At 1,600 a year, this hub carries a slope mower's wheel on its gear motor's axle. Take the axle's 25 mm shoulder as datum. From there the axle is 20 across for 40 mm, with a 6 mm key from 2 to 38 whose top is 12.5 from the axis, then an M12 thread. A nut drawn to 60 N m clamps the hub through a hardened washer 35 across. The hub carries a welded disc, 6 thick, whose outer face must lie at 13; the rim's 4 mm web bolts against that face and has a 36.3 centre hole. Peak torque is 70 N m, both ways, with shocks from stones.

The nut must clamp the hub and not run onto the axle, so the hub is 41 long, 1 mm more than the seat. At 60 N m an M12 nut pulls with about 25 kN. The shoulder meets the chamfered bore on a ring from 21 to 25 mm, which the keyway cuts to about 132 mm², so the pressure is about 189 MPa. S355 bears that and can be welded to the disc.

It is turned with one step. A collar 42 across and 7 long locates the disc, which puts its outer face at 13. Beyond it the hub is 36 mm, and the same diameter centres the rim, so the bolts needn't.

At the key 70 N m becomes 7 kN on about 3 × 36 mm, 65 MPa. There are about 5 mm of wall over the keyway, which is broached right through.

The model, in build123d:

```python
"""Wheel hub."""

from build123d import *

UP = (Align.CENTER, Align.CENTER, Align.MIN)
RIM_DISC = 4
TRACK = 776
ARM_T = 8
ARM_X = 313
CASE_X = ARM_X + ARM_T
AXLE_D = 20
AXLE_SHOULDER = 52
AXLE_KEY = 6
AXLE_KEY_TOP = 12.8
HUB_D = 42
HUB_PILOT_D = 36
HUB_L = 41
HUB_FLANGE_T = 6
HUB_X = CASE_X + AXLE_SHOULDER
HUB_STEP = TRACK / 2 - RIM_DISC / 2 - HUB_FLANGE_T - HUB_X


def rounded(corners, radius):
    """A polygon with round corners: one radius, or one for each corner."""
    radii = radius if isinstance(radius, (list, tuple)) else [radius] * len(corners)
    if sum(a[0] * b[1] - a[1] * b[0] for a, b in zip(corners, corners[1:] + corners[:1])) < 0:
        corners, radii = corners[::-1], radii[::-1]
    with BuildSketch() as shape:
        Polygon(*corners, align=None)
        for corner, r in zip(corners, radii):
            if r:
                fillet(shape.vertices().sort_by_distance((*corner, 0))[0], r)
    return shape.sketch


def rims(builder, *places):
    """The round edges at these (diameter, z)."""
    return [edge for edge in builder.edges().filter_by(GeomType.CIRCLE) for d, z in places if abs(2 * edge.radius - d) < 0.001 and abs(edge.arc_center.Z - z) < 0.001]


def keyway(width, top):
    return rounded([(0, -width / 2), (top, -width / 2), (top, width / 2), (0, width / 2)], 0)


with BuildPart() as hub:
    Cylinder(HUB_D / 2, HUB_STEP, align=UP)
    Cylinder(HUB_PILOT_D / 2, HUB_L, align=UP)
    Hole(AXLE_D / 2)
    chamfer(rims(hub, (HUB_D, 0), (HUB_PILOT_D, HUB_L), (AXLE_D, 0), (AXLE_D, HUB_L)), 0.5)
    extrude(keyway(AXLE_KEY, AXLE_KEY_TOP), HUB_L, mode=Mode.SUBTRACT)

result = hub.part
```
